Under the end of each of a robot's two arm links a hose runs in an open slot 6 mm wide, between the flush heads of the joint's screws; this cap covers both, and 800 are needed a year. The link's end is round, with a radius of 27.5 mm about the joint, nickel-plated, and has two M2.5 threads 45 mm apart across the joint's centre. It carries no load, but under one of the two another link sweeps past, 5 mm below the face that the cap lies on, the air must stay clean, and the cap has to come off for a new hose without disturbing the joint.

Since nothing bears on the cap, a plain disc does the job. It follows the link's end with a radius of 27.5 mm, and holds no part of the joint, so two screws free the hose.

At 2.5 mm thick it leaves 2.5 mm to the link that passes below. The heads must not take any of that, so both holes are countersunk; the countersink is 1.35 mm deep, well within the sheet.

Flat 5052-H32 sheet is laser-cut to its outline. The two holes are drilled and countersunk in a jig, because a laser can't cut the cone. Tumbling takes off the burrs that could nick the hose, and nickel plating matches the link.

The model, in OpenSCAD:

```openscad
// Joint cap.

$fn = 180;

JOINT_R = 27.5;
CAP_T = 2.5;
CAP_CIRCLE = 45;
SCREW_CLEARANCE = 2.9;
SCREW_SINK = 5.6;  // diameter of a 90 degree countersink
eps = 0.01;

// Countersunk through hole, its head on the underside at z = 0.
module screw_hole(d, sink, depth) {
    sink_depth = (sink - d) / 2;
    translate([0, 0, -eps])
        cylinder(d = d, h = depth + 2 * eps);
    translate([0, 0, -eps])
        cylinder(r1 = sink / 2 + eps, r2 = d / 2, h = sink_depth + eps);
}

difference() {
    cylinder(r = JOINT_R, h = CAP_T);
    for (angle = [90, 270])
        rotate([0, 0, angle])
            translate([CAP_CIRCLE / 2, 0, 0])
                screw_hole(SCREW_CLEARANCE, SCREW_SINK, CAP_T);
}
```
